Design the piece that closes the front of an actuator's body round its sliding 20 mm rod and holds the rod's bush and wiper. The body's bore is 37 mm for the first 27 mm from its front face, then steps down to 32 mm. A retaining ring's rear face lies 4.4 mm in. Against the step sits a urethane damper with a flange of 34.2 mm diameter, 1.5 mm thick, which the piston can press with 310 N and hit at 250 mm/s. The bronze bush is 26.04 mm outside and 13.5 mm long. The nitrile wiper is 25.4 mm outside over 5.5 mm, with a smaller nose, 22.5 mm across and 1.5 mm long, facing out. The air is dusty. Bush and outside must be concentric so that the rod does not bind. 4,000 are needed a year.

A turned ring of 6061-T6, anodised, suits this: outside, wiper pocket and bush seat are cut in one chucking, so they share an axis. At 36.94 mm it slides into the bore with 0.06 mm of play, and at 22.6 mm long it fills the room from the retaining ring to the step.

The inside steps up from front to rear, so everything loads from behind. A 22.6 mm lip holds the wiper in, and the 25 mm pocket squeezes it by 0.4 mm. The 26 mm seat gives the bush 0.04 mm of press and stops it against a small step at 7.1 mm.

At the rear a recess of 34.4 x 1.5 mm takes the damper's flange and traps it against the body's step. A hit on the damper goes through the cover into the retaining ring.

The model, in CadQuery:

```python
"""Rod cover. z = 0 is its own front face, 4.4 mm inside the body's front face, and z runs to the rear."""

import cadquery as cq

EDGE = 0.4  # lead-in on turned pieces
FRONT_SEAT_L = 27
FRONT_RING_X, FRONT_RING_GROOVE = 2.8, (39, 1.6)  # DIN 472, bore 37
COVER_X = FRONT_RING_X + FRONT_RING_GROOVE[1]
ROD_COVER_D, ROD_COVER_L = 36.94, FRONT_SEAT_L - COVER_X
SEAL_LIP = (22.6, 1.5)
SEAL_POCKET_D = 25
BUSH_SEAT_D = 26
BUSH_Z = 7.1
DAMPER_FLANGE = (34.2, 1.5)

OUT_EDGE = 0.3
POCKET_EDGE = 0.2
DAMPER_SEAT_D = DAMPER_FLANGE[0] + 0.2
DAMPER_Z = ROD_COVER_L - DAMPER_FLANGE[1]

# Contours as (diameter, z), front to rear
ROD_COVER_OUT = [
    (ROD_COVER_D - 2 * OUT_EDGE, 0),
    (ROD_COVER_D, OUT_EDGE),
    (ROD_COVER_D, ROD_COVER_L - OUT_EDGE),
    (ROD_COVER_D - 2 * OUT_EDGE, ROD_COVER_L),
]
ROD_COVER_IN = [
    (SEAL_LIP[0], 0),
    SEAL_LIP,
    (SEAL_POCKET_D, SEAL_LIP[1]),
    (SEAL_POCKET_D, BUSH_Z - POCKET_EDGE),
    (SEAL_POCKET_D + 2 * POCKET_EDGE, BUSH_Z),
    (BUSH_SEAT_D, BUSH_Z),
    (BUSH_SEAT_D, DAMPER_Z - EDGE),
    (BUSH_SEAT_D + 2 * EDGE, DAMPER_Z),
    (DAMPER_SEAT_D, DAMPER_Z),
    (DAMPER_SEAT_D, ROD_COVER_L),
]

cover = (
    cq.Workplane("XZ")
    .polyline([(d / 2, z) for d, z in ROD_COVER_OUT + ROD_COVER_IN[::-1]])
    .close()
    .revolve(360, (0, 0), (0, 1))
)

result = cover
```
